A belt pulley outside a robot's wrist drives a mitre gear inside it through this short shaft.

Datum: outer face of the outer bearing, inward positive.

- Bearings 8 × 19 × 6 at 0 to 6 and 24.5 to 30.5, pressed on. The second one's outer ring is backed on its outer side and takes the gear's thrust, which points outward.
- A seal with a 12 mm lip diameter at 30.8 to 33.8 keeps grease in the head.
- Mitre gear: bore 8, hub face at 34, front at 48, apex at 57. Keyway 2 wide, M3 set screw opposite it at 39.
- Pulley: bore 8, hub from 0 outward to -13, the same keyway, set screw at -2.25.
- A cover leaves room to -15.
- Peak torque 1 N m; belt pull 200 N at -8.75; speed up to 4600 rpm.

Yearly need: 300.

Pulley, gear and both bearings have 8 mm bores, so this is an 8 mm shaft with one collar, turned from C45 and 62 long.

The collar, 12 across from 30.5 to 34, does three jobs. The inner bearing is pressed up to it, the gear's hub rests on its other side so that thrust passes into that bearing, and the seal runs on it. Both edges are chamfered. At 4600 rpm the seal's lip rubs at 2.9 m/s and would wear a groove in plain C45, so the collar is induction hardened to at least 45 HRC and then plunge-ground to Ra 0.2 to 0.8. The rest of the shaft stays soft, so that the set screws can bite. The chamfers, 0.5 mm at 45 degrees, are too short to spread the lip, so the seal goes on over a thin mounting sleeve.

Torque is carried by keys, 2 wide and 10 long, in milled seats 1.2 deep. At 1 N m each takes 250 N, about 39 MPa on the hub side. Opposite each seat a 0.5 mm flat lets the set screw bite without raising a burr in the bore.

The belt bends the shaft most. Its 200 N acts 11.75 mm outside the bearing's middle: 2.35 N m on 50 mm³ is 47 MPa, which C45 bears without hardening. The shaft ends at -14, inside the cover, and level with the gear's front at 48.

The part in CadQuery (millimetres):

```python
"""Bevel shaft. z points inward, as in the brief, but the brief's datum lies at z = -9."""

import cadquery as cq

LEAD_IN = 0.5
WRIST_MOTOR_SHAFT_L = 23
KEYS = {8: (2, 1.2, 1, 10), 11: (4, 2.5, 1.8, 12), 16: (5, 3, 2.3, 20), 19: (6, 3.5, 2.8, 20)}  # DIN 6885: width, depth in shaft and hub, length
PULLEY_KEY_AT = 7.5
MITRE_KEY_AT = 16.5
FLAT = 0.5
WRIST_SHAFT = 8
MITRE_BACK = 23
MITRE_FRONT = 9
BEVEL_SEAL = (12, 19, 3)  # it runs on the collar, which is induction hardened to at least 45 HRC and plunge-ground to Ra 0.2 to 0.8
WRIST_HALF_W = 48
BEVEL_COLLAR_Z = 21.5
BEVEL_START = -9

SHAFT_START = -WRIST_MOTOR_SHAFT_L
COLLAR_END = WRIST_HALF_W - MITRE_BACK
SHAFT_END = WRIST_HALF_W - MITRE_FRONT
PULLEY_KEY_Z = BEVEL_START - PULLEY_KEY_AT
BEVEL_KEYS = (PULLEY_KEY_Z, WRIST_HALF_W - MITRE_KEY_AT)
BEVEL_FLATS = [(SHAFT_START, BEVEL_START - 0.5), (COLLAR_END + 1, SHAFT_END)]  # for the set screws, from and to


def flat(diameter, start, end):
    """A flat for a set screw, on the +x side of a shaft along z."""
    return (
        cq.Workplane("XY", origin=(diameter / 2 - FLAT, 0, start))
        .box(diameter / 2 + FLAT, 2 * diameter, end - start, centered=(False, True, False))
    )


def keyseats(diameter, heights):
    """Round-ended keyseats on the -x side of a shaft along z."""
    width, depth, _, length = KEYS[diameter]
    return (
        cq.Workplane("YZ", origin=(depth - diameter / 2, 0, 0))
        .pushPoints([(0, height) for height in heights])
        .slot2D(length, width, 90)
        .extrude(-width)
    )


r = WRIST_SHAFT / 2
collar_r = BEVEL_SEAL[0] / 2

# (radius, height), with every sharp edge chamfered
shaft = (
    cq.Workplane("XZ")
    .polyline([
        (0, SHAFT_START),
        (r - LEAD_IN, SHAFT_START),
        (r, SHAFT_START + LEAD_IN),
        (r, BEVEL_COLLAR_Z),
        (collar_r - LEAD_IN, BEVEL_COLLAR_Z),
        (collar_r, BEVEL_COLLAR_Z + LEAD_IN),
        (collar_r, COLLAR_END - LEAD_IN),
        (collar_r - LEAD_IN, COLLAR_END),
        (r, COLLAR_END),
        (r, SHAFT_END - LEAD_IN),
        (r - LEAD_IN, SHAFT_END),
        (0, SHAFT_END),
    ])
    .close()
    .revolve(360, (0, 0, 0), (0, 1, 0))
)
for ends in BEVEL_FLATS:
    shaft = shaft.cut(flat(WRIST_SHAFT, *ends))

result = shaft.cut(keyseats(WRIST_SHAFT, BEVEL_KEYS))
```
